Two 18.4 mm lithium cells show through a slot in the back wall of their plastic case, and the slot has to be closed so that nothing touches them when the pack slides into its bay. The slot is 131.5 × 7.4 mm, centred on the case's length and 10.35 mm above its underside; the cells' surface lies as little as 0.28 mm inside the back face, and nothing should stand proud of that face. The closure must meet UL 94 V-0 and bear air of 40 °C, and 500,000 are needed a year.

Only 0.28 mm is free between the cells and the back face, too little for a moulded wall. The closure is a film 0.25 mm thick, set flush in a recess of the case, which leaves 0.03 mm to the largest cell.

Flame-retardant polycarbonate meets V-0 at this thickness class and is tough enough for the pack to slide on. It comes with an adhesive back and is die-cut. The 0.25 mm must include the adhesive: with 0.05 mm of it, the polycarbonate itself is 0.2 mm thick, and has to be listed as V-0 at that thickness. A 0.25 mm film with the adhesive on top of that would stand 0.05 mm proud of the back face.

The size of 135 × 14 mm gives the adhesive a land of 3.3 mm above and below the slot and 1.75 mm at each end. The corners have a radius of 1 mm, so that they don't start to peel.

CAD program (CadQuery, mm):

```python
"""Back film."""

import cadquery as cq

BACK_FILM, BACK_FILM_T = (135, 14), 0.25  # closes the back where the bay leaves no room for a moulded wall

film = cq.Workplane("XY").box(*BACK_FILM, BACK_FILM_T, centered=(True, True, False)).edges("|Z").fillet(1)

result = film
```
